- Four of these stand on each slider of a two-slider axis, two at each end, and stop it at the end of its travel.
- Slider's end face: an M5 thread, 11.5 deep, at each post's place.
- The slider's plastic cover reaches 44.5 mm beyond that face and must never touch what the slider runs into.
- A polyurethane tube, 11 outside, 4.8 bore and 12 long, takes the blow first. After 4 mm of squeeze, metal must take over.
- Load: about 1 kN along the axis as the metal lands, more in a crash at full speed.
- Free room: a radius of 6 mm round the thread's axis, between ball guides, idler and channel wall.
- Must be possible to tighten with a spanner.
- Dusty workshop air. 4,000 a year.

Metal has to land before the cover does, so the tip stands 45.5 mm from the slider's face, 1 mm beyond the cover. The last 8 mm are a 5 mm pin. The buffer is stretched on to it by 0.2 mm and stands 4 mm proud.

The body is hexagon bar, 10 across flats. It measures 5.8 mm to its corners, so it fits the 6 mm radius however the thread happens to stop, and a spanner holds it anywhere. An 11 mm hexagon would foul.

The buffer presses on the hexagon, then the pin takes over (1,000 N / 19.6 mm² = 51 MPa). Both push on the slider through the rear shoulder, so the 10 mm M5 stud only holds the post on. A 2 mm relief under the shoulder lets it seat flat.

Starting from hexagon bar leaves only the two ends to turn, which suits 4,000 a year in free-cutting steel. Zinc keeps off rust.

The model, in FreeCAD:

```python
"""Buffer post. Its shoulder lies on z = 0. The pin carries the buffer, and its tip is the metal stop."""

import math

import FreeCAD as App
import Part
from FreeCAD import Vector

LEAD_IN = 0.5
POST_AF = 10
POST_L = 37.5
POST_M = 5
POST_STUD = 10
POST_RELIEF_D = 3.7
POST_RELIEF_W = 2
PIN_D, PIN_L = 5, 8


def hexagon(across_flats, start, height):
    radius = across_flats / 2 / math.cos(math.radians(30))
    points = [Vector(radius * math.cos(math.radians(60 * i)), radius * math.sin(math.radians(60 * i)), start) for i in range(6)]
    section = Part.Face(Part.makePolygon(points + points[:1]))
    return section.extrude(Vector(0, 0, height))


tip, thread = POST_L + PIN_L, POST_M / 2
points = [Vector(x, 0, z) for x, z in (
    (0, -POST_STUD), (thread - LEAD_IN, -POST_STUD), (thread, LEAD_IN - POST_STUD), (thread, -POST_RELIEF_W), (POST_RELIEF_D / 2, -POST_RELIEF_W),
    (POST_RELIEF_D / 2, 0), (PIN_D / 2, 0), (PIN_D / 2, tip - LEAD_IN), (PIN_D / 2 - LEAD_IN, tip), (0, tip))]
profile = Part.Face(Part.makePolygon(points + points[:1]))
post = profile.revolve(Vector(0, 0, 0), Vector(0, 0, 1), 360)
post = post.fuse(hexagon(POST_AF, 0, POST_L)).removeSplitter()

result = post
Part.show(result)
```
